Where a servo's lead leaves its case, water and grit must stay out and the cores must not break at the edge. The case wall is about 1.6 mm thick and has a notch 6.0 mm wide and 3.2 mm high, open at the bottom, where a cover closes it; that joint is the datum for heights. The cover is flat there but for its own seal, a 0.6 mm rubber cord that crosses under the notch in a groove 0.43 mm deep and so stands 0.17 mm proud. Three round cores of 1.5 mm pass side by side, 1.6 mm above the joint. Inside, a connector begins 3 mm behind the wall; outside there is free room. Drivers and mechanics tug and bend the lead, and some grease gets about. We make 5,000 servos a year with one lead each.

The part has to seal a notch, seal three cores and soften the bend, so I mould it in one piece of nitrile rubber, which stands grease.

The waist is 6.3 mm wide and 3.5 mm high in a notch of 6.0 by 3.2, so notch and cover squeeze it from all sides. Flanges of 0.8 mm inside and outside the wall keep it from being pulled through. The inner one leaves over 2 mm to the connector.

Each core has its own hole of 1.3 mm, 0.2 mm tight, at 1.8 mm pitch. One flat opening for all three would leave gaps between the round cores, where water creeps in.

Outside, a boot tapers from 7.8 to 6.4 mm in width over 4.9 mm. It gets softer toward its end, so the cores bend over a length and not at the wall. A slide with three pins forms the holes in the mould.

The part in build123d (millimetres):

```python
"""Grommet. Inner flange, waist, outer flange and tapered boot.

x runs outward from the middle of the case, z up from the case's underside, 3.2 below the joint.
"""

from build123d import *

COVER_L = 41.2
BASE_Z = 3.2  # joint of bottom cover and middle case
BAY = (19.0, 8.5, 22.8)
NOTCH_W, NOTCH_Z = 6.0, 6.4  # for the cable grommet
WIRE_D, WIRE_Z = 1.5, 4.8
WIRE_PITCH = 1.8  # each core has a hole of its own in the grommet
BOOT_END_X, BOOT_ROOT, BOOT_TIP, FLANGE_T = 26.3, (8.0, 3.3), (6.6, 3.1), 0.8
WIRE_GRIP, WAIST_SQUEEZE = 0.2, 0.3  # the grommet is this much tight on the lead and in its notch
UP = (Align.CENTER, Align.CENTER, Align.MIN)


def wire_holes(x0, x1):
    """One round hole for each core, which it seals and grips all round."""
    with BuildPart() as holes:
        with BuildSketch(Plane.YZ.offset(x0)):
            with Locations(*[(k * WIRE_PITCH, WIRE_Z) for k in (-1, 0, 1)]):
                Circle((WIRE_D - WIRE_GRIP) / 2)
        extrude(amount=x1 - x0)
    return holes.part


inner, outer = BAY[0], COVER_L / 2
with BuildPart() as grommet:
    for x0, x1, width, top in ((inner - FLANGE_T, inner, NOTCH_W + 1.2, NOTCH_Z + 0.6), (inner, outer, NOTCH_W + WAIST_SQUEEZE, NOTCH_Z + WAIST_SQUEEZE),
                               (outer, outer + FLANGE_T, BOOT_ROOT[0], NOTCH_Z + 0.6)):
        with Locations(((x0 + x1) / 2, 0, BASE_Z)):
            Box(x1 - x0, width, top - BASE_Z, align=UP)
    for x, (width, height) in ((outer + FLANGE_T, BOOT_ROOT), (BOOT_END_X, BOOT_TIP)):
        with BuildSketch(Plane.YZ.offset(x)):
            with Locations((0, WIRE_Z)):
                RectangleRounded(width - 0.2, height - 0.2, 0.5)
    loft()
    add(wire_holes(inner - FLANGE_T, BOOT_END_X), mode=Mode.SUBTRACT)

result = grommet.part
```
